- Hinged cover of a flat watercolour tin. Swung back 180 degrees it lies on the table as the palette: four mixing places of at least 4 ml, one of at least 15 ml.
- Datum: hinge axis, 7.5 mm above the table. The lid must grip its 1.1 mm wire, 200 mm long.
- Two knuckles on the tray, 18.5 mm wide, 1.6 mm in radius but 2.1 mm deep below the axis, 149 mm between centres, turn on the wire.
- Open in the hand, with a 1 N brush at its far edge, it rests on stops 0.55 mm beyond the axis, 1.3 to 4.5 mm below it.
- Shut, it covers a tray filled to its rim, 222 x 87.5 mm, corners R 8.5, 12.3 mm above the table, starting 1.35 mm from the axis.
- Two barbs, 19 mm overall, on a panel 30 mm wide and 89.1 mm from the axis, reach 89.8 mm from the axis, 10.75 mm above the table, with 45 degree undersides. They must hold it shut and release at 5 to 15 N.
- Wet paint; bare hands on the rim; a 5 N brush on the table.
- 200,000 a year.

To lie flat when open, the lid's top must be 7.5 mm from the axis, so it shuts at 15 mm. Above the 12.3 mm rim that leaves 2.7 mm for wells, thickness and clearance. A plastic wall of 1.25 mm would cut the small wells below 3 ml. I use 0.3 mm DC01 steel, tinned and lacquered white, which leaves wells 2.2 mm deep: one of 216 x 46 mm (20 ml) and three of 71 x 35 mm (4.7 ml each).

Wells and skirt are drawn together; the wells' sides slope at 35 degrees to spare the sheet.

The rim, curled outward, hides the cut edge and grips the wire at the rear. Two notches, 19.5 mm wide, bare the wire with 0.5 mm of side play at each knuckle. The skirt below them takes the stops' load, which needs a test.

A dent in the front skirt, 23 mm long and 0.65 mm deep, overlaps the barbs by 0.6 mm. Its sides slope at 45 degrees, so it slides off when lifted. The force depends on how far skirt and tray wall give, and needs a test against the 5 to 15 N.

CAD program (CadQuery, mm):

```python
"""Lid, lying open on the table (z = 0), with the origin at its middle: the hinge axis is at y = -45.35, z = 7.5.

HINGE_Y and LID_Y are measured from the tray's middle instead.
"""

from math import cos, radians, sin, tan
import cadquery as cq

BASE_W = 87.5
BASE_H = 12.3
WALL_Y = BASE_W / 2
LID_L, LID_W, LID_CORNER = 223, 89, 9  # inside the skirt
SHEET = 0.3  # tinplate
SHUT_H, SHOULDER_R, CURL_ANGLE = 15, 0.75, 295
RIM_PLAY = 0.2  # shut, the lid bears on the front rim and clears the rear one
WELLS_L, LONG_WELL_W, SHORT_WELL_W, WELL_LAND = 216, 46, 35, 1.5
WELL_CORNER, WELL_SLOPE, WELL_R = 6.5, 35, 1.5
WELL_DEPTH, SHORT_WELL_L = SHUT_H - BASE_H - RIM_PLAY - SHEET, (WELLS_L - 2 * WELL_LAND) / 3
WIRE_D = 1.1
LID_CURL, REAR_GAP = WIRE_D + 2 * SHEET, 0.5
HINGE_Y, HINGE_Z = WALL_Y + REAR_GAP + LID_CURL / 2, SHUT_H / 2
LID_Y = HINGE_Y + (LID_CURL + LID_W) / 2
KNUCKLE_W = 18.5
KNUCKLE_PITCH = 149
SIDE_PLAY = 0.5
KNUCKLE_XS, NOTCH_W = (-KNUCKLE_PITCH / 2, KNUCKLE_PITCH / 2), KNUCKLE_W + 2 * SIDE_PLAY
NOTCH_DEPTH, NOTCH_R = 2.3, 0.5
BARB_OUT = 0.95
BARB_Z = 10.75
RAMP = 45
DENT_L, DENT_DEPTH = 23, 0.65
DENT_H, DENT_R = 2.6, 0.5
FRONT_GAP = LID_W - BASE_W - REAR_GAP
DENT_Z = SHUT_H - RIM_PLAY - BARB_Z - (FRONT_GAP - BARB_OUT) * tan(radians(90 - RAMP)) + DENT_H / 2


def lid_outline(out, z):
    """The plan of the inside of the lid's skirt, grown by out, from the middle of its front."""
    x, y, r = LID_L / 2 + out, LID_W / 2 + out, LID_CORNER + out
    return (
        cq.Workplane("XY", origin=(0, 0, z))
        .moveTo(0, y)
        .lineTo(x - r, y)
        .tangentArcPoint((r, -r))
        .lineTo(x, r - y)
        .tangentArcPoint((-r, -r))
        .lineTo(r - x, -y)
        .tangentArcPoint((-r, r))
        .lineTo(-x, y - r)
        .tangentArcPoint((r, r))
        .close()
    )


def rolled(plane, radius, thickness, start, angle):
    """The section of a strip rolled to that outside radius, from the direction start."""

    def at(r, part):
        a = radians(start + part * angle)
        return r * cos(a), r * sin(a)

    inner = radius - thickness
    return (
        plane.moveTo(*at(radius, 0))
        .threePointArc(at(radius, 0.5), at(radius, 1))
        .lineTo(*at(inner, 1))
        .threePointArc(at(inner, 0.5), at(inner, 0))
        .close()
    )


def lid_form(out, top):
    """The drawn lid, lying open, as a solid: its inside (out 0) or its outside (out SHEET)."""
    shoulder, grow = SHEET + WELL_DEPTH - out, out * tan(radians(WELL_SLOPE / 2))
    form = (
        cq.Workplane("XY", origin=(0, 0, shoulder))
        .rect(LID_L + 2 * out, LID_W + 2 * out)
        .extrude(top - shoulder)
        .edges("|Z")
        .fillet(LID_CORNER + out)
        .faces("<Z")
        .edges()
        .fillet(SHOULDER_R + out)
    )

    # One long and three short mixing wells
    short_y = -(LONG_WELL_W + WELL_LAND) / 2
    wells = (
        cq.Workplane("XY", origin=(0, 0, shoulder))
        .sketch()
        .push([(0, (SHORT_WELL_W + WELL_LAND) / 2)])
        .rect(WELLS_L + 2 * grow, LONG_WELL_W + 2 * grow)
        .reset()
        .push([(i * (SHORT_WELL_L + WELL_LAND), short_y) for i in (-1, 0, 1)])
        .rect(SHORT_WELL_L + 2 * grow, SHORT_WELL_W + 2 * grow)
        .reset()
        .vertices()
        .fillet(WELL_CORNER + grow)
        .finalize()
        .extrude(-WELL_DEPTH, taper=90 - WELL_SLOPE)
    )
    form = form.union(wells).faces("<Z").edges().fillet(WELL_R + out)
    land = form.faces("|Z").faces(">Z[-2]").val()
    return form.newObject(land.innerWires()).edges().fillet(WELL_R - out)


def dented_form(out):
    """The same solid, with the catch's dent pressed into the front of its skirt."""
    shrink = 2 * out * tan(radians(RAMP / 2))
    dent = (
        cq.Workplane("XZ", origin=(0, LID_W / 2 + out, DENT_Z))
        .slot2D(DENT_L - shrink, DENT_H - shrink)
        .extrude(DENT_DEPTH, taper=90 - RAMP)
    )
    form = lid_form(out, HINGE_Z).cut(dent)
    form = form.faces("|Y").faces(">Y[-2]").edges().fillet(DENT_R + SHEET - out)
    front = form.faces("|Y").faces(">Y").val()
    return form.newObject(front.innerWires()).edges().fillet(DENT_R + out)


lid = dented_form(SHEET).cut(dented_form(0))

# Curled rim
rim = cq.Workplane("YZ", origin=(0, (LID_W + LID_CURL) / 2, HINGE_Z))
curl = rolled(rim, LID_CURL / 2, SHEET, 180, -CURL_ANGLE).sweep(lid_outline(LID_CURL / 2, HINGE_Z))
lid = lid.union(curl)

# Notches that bare the wire for the knuckles
notches = (
    cq.Workplane("XZ", origin=(0, HINGE_Y - LID_Y, HINGE_Z))
    .pushPoints([(x, 0) for x in KNUCKLE_XS])
    .rect(NOTCH_W, 2 * NOTCH_DEPTH)
    .extrude(LID_CURL, both=True)
    .edges("|Y")
    .fillet(NOTCH_R)
)
result = lid.cut(notches)
```
